In the welded box at an arm's elbow, this is the lower of two level plates that hold an upright bearing hub of 128 mm diameter. From the hub's axis, the box's side walls stand at 70 mm on either side and its front wall at 76 mm; the back is open. The plate above lies 204 mm higher, centre to centre, and the forearm's 1.7 kNm reaches the two as a push of about 8 kN in their own planes, from any direction as the arm swings. A 10 mm air hose has to pass down through a rear corner in a grommet. 40 a year.

The push lies in the plate's plane, so a flat piece welded along three edges and round the hub carries it straight into the walls. I cut it by laser from 8 mm S355.

It is 140 mm wide to fill the box and 183 mm long, from the front wall to 107 mm behind the axis. The hub's hole is 128.4 mm, just loose enough to thread the hub through before welding. That leaves 5.8 mm of plate at each side, which is acceptable because hub and wall are both welded there and the push has only that far to go.

The hose hole is 16 mm, for a grommet, at 68 mm behind and 52 mm beside the axis. There it keeps about 13 mm of plate to the hub's hole and 10 mm to the side wall.

The part in CadQuery (millimetres):

```python
"""Head floor. Its origin is on the elbow's axis."""

import cadquery as cq

WELD_PLAY = 0.4
ELBOW_HUB_D = 128
HEAD_HALF = 70
ELBOW_X = 135
HEAD_FRONT = 217
HEAD_FLOOR_T = 8
HEAD_FLOOR_BACK = 28
HEAD_WALL_T = 6
FLOOR_HOSE_HOLE = 16
FLOOR_HOSE_AT = (-68, 52)

back, front = HEAD_FLOOR_BACK - ELBOW_X, HEAD_FRONT - HEAD_WALL_T - ELBOW_X

result = (
    cq.Workplane("XY")
    .center((back + front) / 2, 0)
    .box(front - back, 2 * HEAD_HALF, HEAD_FLOOR_T, centered=(True, True, False))
    .faces(">Z")
    .workplane(origin=(0, 0, 0))
    .hole(ELBOW_HUB_D + WELD_PLAY)
    .pushPoints([FLOOR_HOSE_AT])
    .hole(FLOOR_HOSE_HOLE)
)
```
